A toy needs a lid over its two C cells that a child can't open by hand. Datum: the axis of the lid's screw, on the flat back face of the toy; z up, depth inward.

- One M3 screw into an insert at the datum. A clip on the screw sits 1.55 mm under its head and must keep it in the lid. A round recess in the face, 6.8 mm across and 1.4 mm deep, takes the clip; the insert lies at its bottom.
- Two windows in the 1.5 mm back wall, 8.4 mm wide, at x ±19, from z 77.1 to 82.3, are free for holding the upper end.
- The opening to cover is 55.2 mm wide and, with its finger recesses, runs from z −3.4 to 73.4.
- The cells stand upright at x ±13.6, centred at z 35, their surfaces 0.7 mm below the face. They must not rattle outward.
- The lid is swung shut from above. Indoor use, frequent opening.
- 50,000 a year.

One screw at the bottom is enough if the top can't lift, so two hooks, each 8 mm wide, go through the windows and catch 2.1 mm behind the wall above them. The lid is hooked in, swung down and screwed shut.

It is injection-moulded ABS. The plate is 58 × 87.5 mm, which overlaps the opening all round, and 1.5 mm thick, so it fits the 1.55 mm between screw head and clip. The hole is 3.3 mm.

The lips of the hooks stand beyond the upper edge of the plate. Mould steel can therefore reach them from the outer side, and the tool needs no slide.

Two ribs, 30 mm long, run down the inside at x ±13.6 and end 0.1 mm from the cells, which keeps them in their places. Three low ribs above the screw give the thumb a grip.

The model, in build123d:

```python
"""Battery door of a toy robot. z is measured from the floor and y points outward; the brief's datum is at (0, 0, 83)."""

import math
from build123d import *

X, Y, Z = "XYZ"
SIDES = (1, -1)  # east (+x, the robot's own left) and west
WALL = 1.5
SHELL_DRAFT = 2
PACK_Y = 47
CELL_D = 26.2
CELL_X = 13.6
CELL_Z = 118
BAY_FLOOR = 17.9
CELL_LIFT = 2.2
DOOR_HALF, DOOR_Z, DOOR_SCREW_Z, HOOK_X = 29, (77.5, 165), 83, 19
DOOR_SCREW_D = 3


def tan(degrees):
    return math.tan(math.radians(degrees))


CELL_Y = BAY_FLOOR + CELL_LIFT + CELL_D / 2


def polygon(corners, inset=0):
    """Corners are (u, v) or (u, v, radius); inset moves the whole outline inward."""
    area = sum(a[0] * b[1] - a[1] * b[0] for a, b in zip(corners, [*corners[1:], corners[0]]))
    corners = list(corners if area > 0 else corners[::-1])
    points = []
    for a, b, c in zip([corners[-1], *corners], corners, [*corners[1:], corners[0]]):
        n, m = (Vector(p[1] - q[1], q[0] - p[0]).normalized() for p, q in ((a, b), (b, c)))
        points.append(Vector(b[:2]) + (n + m) * (inset / (1 + n.dot(m))))
    with BuildSketch() as sketch:
        Polygon(*points, align=None)
        for corner, point in zip(corners, points):
            if len(corner) > 2 and corner[2] > 1.9 * inset:
                fillet(sketch.vertices().sort_by_distance(point)[0], corner[2] - inset)
    return sketch.face()


def rectangle(u0, u1, v0, v1, r=0, inset=0):
    return polygon([(u, v, r) if r else (u, v) for u, v in ((u0, v0), (u1, v0), (u1, v1), (u0, v1))], inset)


def centred(at, w, h, r=0):
    return rectangle(at[0] - w / 2, at[0] + w / 2, at[1] - h / 2, at[1] + h / 2, r)


def plane(axis, at):
    """Sketch plane square to an axis: (y, z) on X, (x, z) on Y, (x, y) on Z."""
    return {X: Plane.YZ.offset(at), Y: Plane.XZ.offset(-at), Z: Plane.XY.offset(at)}[axis]


def along(axis, length):
    return Vector([length * (axis == a) for a in (X, Y, Z)])


def prism(sketch, axis, start, end, taper=0):
    """The sketch extruded from start to end, narrowing by the taper."""
    way = along(axis, end - start)
    solid = Solid.extrude(plane(axis, start) * sketch, way)
    walls = [f for f in solid.faces() if abs(f.normal_at().dot(way.normalized())) < 0.5]
    return solid.draft(walls, Plane(along(axis, start), z_dir=way), taper) if taper else solid


def post(at, d, axis, start, end, taper=0):
    """A round boss or core pin of diameter d at its start."""
    seat, length = Plane(plane(axis, start).from_local_coords(at), z_dir=along(axis, end - start)), abs(end - start)
    return Solid.make_cone(d / 2, d / 2 - length * tan(taper), length, seat) if taper else Solid.make_cylinder(d / 2, length, seat)


def drilled(at, d, axis, start, end, taper=0, lead=0.3):
    """A hole with a lead-in at its start."""
    way = math.copysign(1, end - start)
    return post(at, d, axis, start, end, taper).fuse(post(at, d + 2 * lead, axis, start, start + way * (lead + 0.1), 45))


def cut(*tools):
    add(list(tools), mode=Mode.SUBTRACT)


top = DOOR_Z[1]
with BuildPart() as door:
    add(prism(rectangle(-DOOR_HALF, DOOR_HALF, *DOOR_Z, 3), Y, 0, WALL, SHELL_DRAFT))
    hook = [(0.5, top), (0.5, top - 1.5), (-2.8, top - 1.4), (-2.8, top + 2.4), (-2, top + 2.4), (-WALL - 0.05, top + 1.6), (-WALL - 0.05, top)]
    add([prism(polygon(hook), X, s * HOOK_X - 4, s * HOOK_X + 4) for s in SIDES])
    add([prism(centred((s * CELL_X, CELL_Z), 1.2, 30), Y, 0.2, CELL_Y + CELL_D / 2 - PACK_Y + 0.1) for s in SIDES])
    add([prism(centred((0, DOOR_SCREW_Z + 8 + 2.5 * k), 16, 1.2), Y, WALL - 0.2, WALL + 0.6, 15) for k in range(3)])
    cut(drilled((0, DOOR_SCREW_Z), DOOR_SCREW_D + 0.3, Y, WALL, -1))

result = door.part
```
